This is the lower disc of a drum on which two stop cams are clamped, at any angle. Take heights from the top of the ball bearing that it stands on. The bearing's inner ring is 19.2 mm outside, round a 15 g6 shaft. The outer ring and the housing's rim end at the same height and stand still. A spacer, 22 outside, stands on the disc at 3.0. The matching upper disc starts at 10.8.

Cams bear on the drum's outside at radius 23. Their nuts bear outward at radius 20.5; each is 8.5 wide, 6 thick radially and 9.6 high, centred at 8.3. An M4 screw joins cam and nut through the gap between the discs and pulls with 4.4 kN. The shaft's nut clamps the whole stack with about 4 kN. The surroundings are dry. Make 800 a year.

Cams must clamp at any angle, so this half of the drum is a plain body of revolution: a floor with a raised lip. It is turned and bored from 6061 bar.

The lip lies between radius 20.5 and 23 and ends at 5.8 mm. With the upper disc it leaves a 5 mm slit, enough for the M4 screw and too narrow for the nut. Nut and cam squeeze the lip between them, so it is pressed and hardly bent. Half the screw's pull on 8.5 × 2.3 mm of contact is 2,200/19.6 = 112 MPa, well below the alloy's yield.

The floor is 2.5 mm thick. Under it a nose 19 mm across stands 0.5 mm proud and touches only the bearing's inner ring, so the disc clears the still outer ring and housing. The clamp load gives about 40 MPa there. The 15.04 mm bore slides onto the shaft and centres the disc.

CAD program (FreeCAD, mm):

```python
"""Cam disc. Height 0 is the middle of the slit, 8.3 mm above the top of the bearing."""

import FreeCAD as App
import Part
from FreeCAD import Vector

EDGE = 0.3
FIT = 0.04  # play of pilots and slides
Z_SEAM = 69.5
Z_STOP = 98.8
TOP_BEARING = (15, 28, 7, 19.2)
JOURNAL_END = 14
BOSS_TOP = JOURNAL_END + TOP_BEARING[2]
DRUM_R = 23
LIP_R = 20.5
SLIT_HALF = 2.5
ROOM_HALF = 5.3
DRUM_BORE = TOP_BEARING[0] + FIT
DISC_FOOT, DISC_NOSE_R, RELIEF_H = Z_SEAM + BOSS_TOP - Z_STOP, 9.5, 0.5
DISC_OUTSIDE = [(DISC_NOSE_R, DISC_FOOT), (DISC_NOSE_R + RELIEF_H, DISC_FOOT + RELIEF_H), (DRUM_R - EDGE, DISC_FOOT + RELIEF_H),
                (DRUM_R, DISC_FOOT + RELIEF_H + EDGE), (DRUM_R, -SLIT_HALF - EDGE), (DRUM_R - EDGE, -SLIT_HALF)]
DISC_INSIDE = [(DRUM_BORE / 2, DISC_FOOT), (DRUM_BORE / 2, -ROOM_HALF - EDGE), (DRUM_BORE / 2 + EDGE, -ROOM_HALF), (LIP_R, -ROOM_HALF), (LIP_R, -SLIT_HALF)]


def turned(*profile):
    """A solid of revolution about z from corners (radius, height)."""
    points = [Vector(r, 0, z) for r, z in profile]
    face = Part.Face(Part.makePolygon(points + points[:1]))
    return face.revolve(Vector(0, 0, 0), Vector(0, 0, 1), 360)


disc = turned(*DISC_OUTSIDE, *reversed(DISC_INSIDE))

result = disc
Part.show(result)
```
